A small video camera hangs between two upright plates in a quadcopter's nose, and this is one of them. It stands between a 2.5 mm floor and a 2 mm roof that posts hold 28 mm apart; both have slots 5.5 x 2.1 mm at a pitch of 24.7 mm, centred between the posts. Those posts are 5 mm across, 39 mm from axis to axis along the plate, and leave 20 mm between them across the nose. Cameras are 19 to 22 mm wide and have either one M2 screw a side at mid height or two 6 mm apart, and must be set by hand from 0 to 45 degrees of tilt. Cables leave aft. The plate should be removable without screws of its own, must insulate, and is needed 6,000 times a year.

With no screws of its own, the plate has to be held by its neighbours. Two tabs above and two below enter the slots with 0.05 mm of play along them. The shoulders are 28.06 mm apart, 0.06 more than the posts, so tightening the roof pinches the plate. Reliefs of 1.1 mm at the tabs' roots let the shoulders seat squarely, and the tab tips have a small lead-in.

It is routed from 2 mm phenolic laminate, which insulates and fits the 2.1 mm slots. At 33.6 mm long it leaves at least 0.2 mm to each post.

The pivot hole is 2.2 mm, set 8 mm forward of the middle and 9.5 mm under the roof. An arc slot of 6 mm radius takes the second screw through 45 degrees. With 20 mm between the front posts, only cameras up to 20 mm wide can use all of it: a 22 mm camera with two screws meets those posts at about 25 degrees, 20 short of the need. The designers of floor and roof are therefore asked to move the front two posts from 25 to 27.6 mm apart, axis to axis across the nose, and to make both sheets 1.3 mm wider a side there. That leaves 27.6 - 5 = 22.6 mm between the posts, or 0.3 mm on each side of a 22 mm camera. Play in the posts' screw holes can take 0.1 mm of it, and the camera still passes and tilts the full 45 degrees. This plate suits the posts in either place. A single-screw camera uses the slot's rear end. The deep notch aft lets the cables out.

CAD program (CadQuery, mm):

```python
"""Side plate, drawn lying flat: x runs aft and y up from the middle of the camera bay, z through the thickness."""

import math

import cadquery as cq

ARM_T = 5.5
BOTTOM_T = 2.5
TOP_T = 2
SIDE_T = 2
LEAD_IN = 0.3  # on the tab tips, along one face
REAR_STANDOFF_L = 20
FRONT_STANDOFF_L = REAR_STANDOFF_L + BOTTOM_T + ARM_T
M2_HOLE = 2.2
SLOT_L = 5.5
RELIEF_D = 1.1
DOG_BONE = 0.35  # a relief's centre lies this far from both faces of a square corner
SIDE_L, SHOULDER_R = 33.6, 0.2
SIDE_PINCH = 0.06  # the shoulders stand over the standoffs, so that the top screws clamp each plate between top plate and floor
SIDE_H = FRONT_STANDOFF_L + SIDE_PINCH
TAB_PITCH, TAB_L, TAB_R = 24.7, SLOT_L - 0.05, 0.4
TAB_TIP = SIDE_H / 2 + TOP_T
SIDE_FRONT_NOTCH = [(-SIDE_L / 2, 7.6, 2), (-15.2, 5.5, 2)]
SIDE_EDGE_NOTCH = [(-8, SIDE_H / 2, 0.5), (-2.6, 10.4, 4), (2.6, 10.4, 4), (8, SIDE_H / 2, 0.5)]
SIDE_REAR_NOTCH = [(SIDE_L / 2, 7.6, 1), (15, 5.6, 2), (12, 5, 4), (6, 1.6, 2)]
CAMERA_PIVOT = (-8, 4.5)
TILT_R, TILT_ANGLE = 6, 45


def profile(corners, thickness):
    """A plate with a closed outline of straight lines, rounded at each corner."""
    body = cq.Workplane("XY").polyline([corner[:2] for corner in corners]).close().extrude(thickness)
    for x, y, radius in corners:
        corner = cq.selectors.NearestToPointSelector((x, y, thickness / 2))
        body = body.edges("|Z").edges(corner).fillet(radius)
    return body


def side_blank():
    """Upper and lower half are alike; each tab has a relief at its roots, so that the shoulders seat."""
    shoulder = SIDE_H / 2
    upper = [*reversed(SIDE_FRONT_NOTCH), (-SIDE_L / 2, shoulder, SHOULDER_R), *SIDE_EDGE_NOTCH, (SIDE_L / 2, shoulder, SHOULDER_R), *SIDE_REAR_NOTCH]
    body = profile(upper + [(x, -y, r) for x, y, r in reversed(upper)], SIDE_T)
    tab_sketch = (
        cq.Sketch()
        .rarray(TAB_PITCH, SIDE_H, 2, 2)
        .rect(TAB_L, 2 * TOP_T)
        .reset()
        .vertices()
        .fillet(TAB_R)
    )
    tabs = cq.Workplane("XY").placeSketch(tab_sketch).extrude(SIDE_T)
    relief_points = [
        (tab * TAB_PITCH / 2 + side * (TAB_L / 2 + DOG_BONE), end * (shoulder + DOG_BONE))
        for tab in (-1, 1)
        for side in (-1, 1)
        for end in (-1, 1)
    ]
    reliefs = cq.Workplane("XY").pushPoints(relief_points).circle(RELIEF_D / 2).extrude(SIDE_T)
    return body.union(tabs).cut(reliefs)


def tilt_slot():
    def at(radius, angle):
        a = math.radians(angle)
        return (CAMERA_PIVOT[0] + radius * math.cos(a), CAMERA_PIVOT[1] + radius * math.sin(a))

    outer, inner = TILT_R + M2_HOLE / 2, TILT_R - M2_HOLE / 2
    start, middle, end = 270 - TILT_ANGLE, 270 - TILT_ANGLE / 2, 270
    return (
        cq.Workplane("XY")
        .moveTo(*at(outer, start))
        .threePointArc(at(outer, middle), at(outer, end))
        .tangentArcPoint(at(inner, end), relative=False)
        .threePointArc(at(inner, middle), at(inner, start))
        .tangentArcPoint(at(outer, start), relative=False)
        .close()
        .extrude(SIDE_T)
    )


pivot_hole = cq.Workplane("XY").center(*CAMERA_PIVOT).circle(M2_HOLE / 2).extrude(SIDE_T)
lead_ins = (
    cq.Workplane("YZ")
    .pushPoints([(TAB_TIP, SIDE_T), (-TAB_TIP, SIDE_T)])
    .polygon(4, 2 * LEAD_IN)
    .extrude(SIDE_L / 2, both=True)
)

result = side_blank().cut(tilt_slot()).cut(pivot_hole).cut(lead_ins)
```
